On a manual wafer stage, a hollow pinion drives the table's rack. This part is the bearing just above the pinion's teeth. All sizes are in mm, from the pinion's axis and from the top of the post that carries the part.

- Post: its top reaches from 7.5 to 24.5 to one side of the axis and is 28 wide. It has two M3 threads, 14.5 from the axis and 12 apart.
- Pinion: steel shaft 6.97 across. The teeth, 8.8 across, end 0.1 below the post's top.
- The shaft ends 16 above the post. A washer 12 across and 0.5 thick lies on this part, and a knob 45 across and 11 high turns on the washer. The knob needs its full height on the shaft.
- Load: about 5 N sideways from the rack.
- Motion: two turns by hand for the whole travel.
- 60 a year are needed.

Knob and washer use 11.5 of the 16 mm of shaft above the post, which leaves 4.5 mm for this bearing. A flat plate of that thickness fills it, milled from 6061-T6 and anodised black.

The shaft runs directly in a 7 mm bore. The mean pressure is only 5/(7 × 4.5) = 0.16 N/mm², and the shaft makes two slow turns over the full travel, so a separate bush isn't needed.

The plate lies on the post and reaches out over the pinion. It ends 7 mm beyond the axis, so 3.5 mm of metal remains there beside the bore. Its underside also keeps the pinion from rising, with 0.1 mm of play over the teeth.

The knob has a radius of 22.5 mm and sweeps over both screws, only 0.5 mm above the plate. Their heads are therefore countersunk flush. The countersinks are 1.9 mm deep and leave 2.6 mm under them. The plate is 28 mm wide, like the post.

The model, in OpenSCAD:

```openscad
// Knob bridge. The pinion's axis stands at x = 70.5, y = -25, and the post's top lies at z = 27.

$fn = 96;
eps = 0.01;

SCREW_D = 3;
CLEAR = 3.4;  // ISO 273
COAX_X = 70.5;
COAX_Y = -25;
OUTER_SHAFT_D = 7;
BRACKET_W = 28;
BRACKET_END = 95;
BRIDGE_START = COAX_X - OUTER_SHAFT_D;
BRIDGE_UNDER = 27;
BRIDGE_TOP = 31.5;
BRIDGE_SCREWS = [for (side = [-1, 1]) [85, COAX_Y + side * 12 / 2]];

module oblong(size, radius) {
    offset(r = radius) offset(delta = -radius) square(size);
}

// Goes down through the bridge.
module drill(at, d) {
    translate([at.x, at.y, BRIDGE_UNDER - eps])
        cylinder(d = d, h = BRIDGE_TOP - BRIDGE_UNDER + 2 * eps);
}

// For ISO 10642 screws.
module countersink(at, d) {
    drill(at, CLEAR);
    translate([at.x, at.y, BRIDGE_TOP - 0.62 * d])
        cylinder(r1 = d / 2, r2 = 1.12 * d + eps, h = 0.62 * d + eps);
}

difference() {
    translate([BRIDGE_START, COAX_Y - BRACKET_W / 2, BRIDGE_UNDER])
        linear_extrude(BRIDGE_TOP - BRIDGE_UNDER)
            oblong([BRACKET_END - BRIDGE_START, BRACKET_W], 1);
    drill([COAX_X, COAX_Y], OUTER_SHAFT_D);
    for (at = BRIDGE_SCREWS) countersink(at, SCREW_D);
}
```
